On a robot's drive leg, the gearbox moves up and down on a plate to tension the chain. This part goes between gearbox and plate, and moves with the gearbox. Sizes are in mm, from the gearbox's shaft.

- The gearbox has a round spigot, 95 across and 3 high, and eight M8 threads on a 115 circle, the first at 22.5 degrees from level.
- The plate has a 9 wide upright slot for each screw and a 56 wide one for the shaft. The gearbox can stand from 3 below to 16 above its normal place.
- No slot may lie open at any setting, or dirt gets to the chain.
- The spigot must not touch the plate.
- Room: a rail's top lies 102 below the shaft at the lowest setting.
- It is clamped hard, and pushed along now and then. 50 a year.

The gearbox's spigot has no round hole to sit in, because the plate behind it is slotted. So this piece gives it one: a 95.3 mm hole in 4 mm sheet. The spigot is 3 mm high and stays 1 mm clear of the plate.

The outer size comes from the slots. At either end of the travel, the far end of a screw's slot lies 53.1 + 19 + 4.5 = 76.6 mm from the shaft. A square of 172 mm reaches 86 mm, so it covers every slot by at least 9 mm, and it still stands 16 mm above the rail at the lowest setting.

It is laser-cut from S235, with eight 9 mm holes for the screws and corners of 8 mm radius. I have it zinc-plated, because paint would scrape off when the gearbox is moved.

CAD program (FreeCAD, mm):

```python
"""Gearbox slide."""

import math

import FreeCAD as App
import Part
from FreeCAD import Vector

SLIDE_T = 4
GEAR_HALF = 86
GEAR_PCD = 115
GEAR_BOLTS = 8
GEAR_SPIGOT = 95
GEAR_SCREWS = 180 / GEAR_BOLTS  # degrees to the first one
CLEAR = {3: 3.4, 4: 4.5, 5: 5.5, 6: 6.6, 8: 9, 10: 11, 12: 13, 14: 15, 16: 17, 20: 20.5, 32: 32.5}


def circle_of(pcd, count, start=0):
    return [(pcd / 2 * math.cos(a), pcd / 2 * math.sin(a)) for a in (math.radians(start + 360 * k / count) for k in range(count))]


def drill(shape, d, places, depth):
    """Holes that go in at each place, against its z."""
    return shape.cut([Part.makeCylinder(d / 2, depth, place - Vector(0, 0, depth)) for place in places])


def rounded(w, h, radius, thickness):
    plate = Part.makeBox(w, h, thickness, Vector(-w / 2, -h / 2, 0))
    corners = [e for e in plate.Edges if e.BoundBox.ZLength > thickness / 2]
    return plate.makeFillet(radius, corners)


slide = rounded(2 * GEAR_HALF, 2 * GEAR_HALF, 8, SLIDE_T)
slide = drill(slide, GEAR_SPIGOT + 0.3, [Vector(0, 0, SLIDE_T)], SLIDE_T)
slide = drill(slide, CLEAR[8], [Vector(*at, SLIDE_T) for at in circle_of(GEAR_PCD, GEAR_BOLTS, GEAR_SCREWS)], SLIDE_T)

result = slide
Part.show(result)
```
